The tube guides the 28 mm rod of an electric strut and shields its ball screw. Heights are from its foot, which stands on a block with a 35 mm pilot and four M4 screws coming up on a 37 mm square. The rod's foot carries a 35 mm guide ring and a magnet, and sweeps from 6 to 123 mm, the guide ring itself from 14 to 116 mm. Near the top go a bush, 32 × 15 mm, and a wiper, 35 × 4 mm; the rod's spanner flats come down to 151 mm and must not reach the wiper's lip. A circuit board 25 mm from the axis, screwed on at 37 and 104 mm, senses the magnet through the wall. A cover with a 44.6 mm hole ends at 155.5 mm. Slid up, it bares the lowest 15 mm, where the screw must be greased. Side loads are about 30 N; at the upper end stop the stalled motor pushes the rod's foot against the tube with 2,650 N. 240 a year.

The magnet must be felt through the wall, which rules out ordinary steel. The tube is turned from 6061-T6.

The 35 mm bore runs up to 127 mm, where a shoulder stops the rod's foot, with room for a 1.5 mm buffer beyond the working stroke. Bush and wiper seats follow from the nose. The wiper sits at 147 mm, so its lip ends just below the rod's flats, and the tube runs on to 156.5 mm, 1 mm out of the cover.

Outside, 44 mm leaves a 4.5 mm wall, too thin for the board's threads. Two bands of 54 mm, cut flat 25 mm from the axis, give them 7.5 mm.

The foot is 46 mm square and 11 mm thick, tapped for the four screws. It also holds an M4 grease port at 7 mm, below the guide ring's way, and opposite it a 2 mm vent for the air that the rod moves.

The part in CadQuery (millimetres):

```python
"""Guide tube. Its foot stands at z = 68, so heights here are 68 more than those from the foot."""

import math
import cadquery as cq

PITCH = {2.5: 0.45, 3: 0.5, 4: 0.7, 5: 0.8, 6: 1}  # metric coarse
BOARD_THREAD = 5.1
COVER_TOP = 223.5
BLOCK_W = 46
BLOCK_D = 62
BLOCK_TOP = 68
BLOCK_SCREWS = 37
TUBE_D, TUBE_BORE, TUBE_FOOT, TUBE_STOP = 44, 35, 11, 195
TUBE_TOP = COVER_TOP + 1
GREASE_Z = 75  # M4 port below the wear ring's way: with the cover slid up 45, a syringe reaches the screw
VENT_D = 2  # opposite that port: the air that the rod moves comes from under the cover
BUSH_OD = 32
BUSH_Z = 199.5
WIPER_OD = 35
WIPER_Z = 215
BAND_D, BAND_W, BANDS = 54, 8, (105, 172)  # bands on the guide tube that carry the board
ROD_D = 28
BOARD_Y = 25


def lathe(*points):
    """A closed outline of (diameter, z); a third number chamfers that corner."""
    out = []
    for k, (d, z, *c) in enumerate(points):
        if not c:
            out.append((d, z))
            continue
        for d2, z2, *_ in (points[k - 1], points[(k + 1) % len(points)]):
            share = c[0] / math.hypot((d2 - d) / 2, z2 - z)
            out.append((d + (d2 - d) * share, z + (z2 - z) * share))
    return out


def tapped(places, d, depth):
    """A blind thread, with the tap drill two pitches deeper."""
    thread = places.circle(d / 2).extrude(depth)
    drill = places.circle((d - PITCH[d]) / 2).extrude(depth + 2 * PITCH[d])
    return thread.union(drill)


TUBE_FOOT_TOP = BLOCK_TOP + TUBE_FOOT
TUBE = lathe((TUBE_BORE, BLOCK_TOP, 0.8), (BLOCK_D, BLOCK_TOP), (BLOCK_D, TUBE_FOOT_TOP), (TUBE_D, TUBE_FOOT_TOP),
             *[p for z in BANDS for p in ((TUBE_D, z - BAND_W / 2), (BAND_D, z - BAND_W / 2), (BAND_D, z + BAND_W / 2), (TUBE_D, z + BAND_W / 2))],
             (TUBE_D, TUBE_TOP, 0.8), (WIPER_OD, TUBE_TOP, 0.4), (WIPER_OD, WIPER_Z), (BUSH_OD, WIPER_Z, 0.5), (BUSH_OD, BUSH_Z),
             (ROD_D + 1, BUSH_Z), (ROD_D + 1, TUBE_STOP), (TUBE_BORE, TUBE_STOP))
BOARD_SEATS = cq.Workplane("XZ", origin=(0, BOARD_Y, 0)).pushPoints([(0, z) for z in BANDS])

around_foot = (
    cq.Workplane("XY", origin=(0, 0, BLOCK_TOP))
    .circle(BLOCK_D)
    .rect(BLOCK_W, BLOCK_W)
    .extrude(TUBE_FOOT)
)
block_holes = (
    cq.Workplane("XY", origin=(0, 0, BLOCK_TOP))
    .rarray(BLOCK_SCREWS, BLOCK_SCREWS, 2, 2)
    .circle(4 / 2)
    .extrude(TUBE_FOOT)
)
grease_port = cq.Workplane("XZ", origin=(0, 0, GREASE_Z)).circle(4 / 2).extrude(BLOCK_W / 2)
vent = cq.Workplane("XZ", origin=(0, 0, GREASE_Z)).circle(VENT_D / 2).extrude(-BLOCK_W / 2)

tube = (
    cq.Workplane("XZ")
    .polyline([(d / 2, z) for d, z in TUBE])
    .close()
    .revolve(360, (0, 0, 0), (0, 1, 0))
    .cut(around_foot)
    .cut(block_holes)
    .cut(BOARD_SEATS.rect(BAND_D, BAND_W).extrude(-BAND_W))
    .cut(tapped(BOARD_SEATS, 2.5, BOARD_THREAD))
    .cut(grease_port)
    .cut(vent)
)

result = tube
```
